A shallow bath of hot water, 1.5 litres, keeps a tray of cut meat warm on a doner grill. This part is its floor with the front and back walls. Separate plates close the ends, 438 mm apart, and a flat flange with a 438 × 188 mm opening lies on top and hangs the bath between frame bars 220 mm apart.

The floor's underside is 59 mm below the bars' tops, where it meets two drain fittings of 12 mm bore, 194 mm right of the centre and 75 mm before and behind it. A 360 × 140 mm heating pad covers the floor's middle from below. 300 a year.

One strip of 1 mm 304, folded twice, makes the floor and both long walls, so the only seams are at the ends, the rim and the two drain fittings, which are welded on under the floor. Thin sheet also passes the pad's heat quickly. The part is 190 mm deep outside, which puts its walls in line with the flange's opening and leaves room to the bars.

Over 438 × 188 mm, 1.5 litres stand 18 mm deep. With walls 59 mm high, about 40 mm stays free above the water for steam.

The two 12 mm drain holes are cut with the blank and lie outside the pad, which ends 180 mm from the centre. The floor is flat, so a film of water remains and has to be wiped out.

The part in CadQuery (millimetres):

```python
"""Bath. 1.5 litres stand 18 deep and drain through the floor. The origin is the middle of the floor's underside, 59 below the bars' tops."""

import cadquery as cq

THIN = 1
FRAME_TOP = 115
BATH_X = 506
BATH_Y = 240
BATH_W = 440
BATH_D = 190
BATH_Z = 56
DRAIN_YS = (165, 315)
DRAIN_X = 700
DRAIN_BORE = 12

BEND_RADIUS = 1


def trough(w, d, high):
    length = w - 2 * THIN
    inside = (
        cq.Workplane("XY", origin=(0, 0, THIN))
        .box(length, d - 2 * THIN, high - THIN, centered=(True, True, False))
        .edges("|X and <Z")
        .fillet(BEND_RADIUS)
    )
    return (
        cq.Workplane("XY")
        .box(length, d, high, centered=(True, True, False))
        .edges("|X and <Z")
        .fillet(BEND_RADIUS + THIN)
        .cut(inside)
    )


drains = (
    cq.Workplane("XY")
    .pushPoints([(DRAIN_X - BATH_X, y - BATH_Y) for y in DRAIN_YS])
    .circle(DRAIN_BORE / 2)
    .extrude(THIN)
)

result = trough(BATH_W, BATH_D, FRAME_TOP - BATH_Z).cut(drains)
```
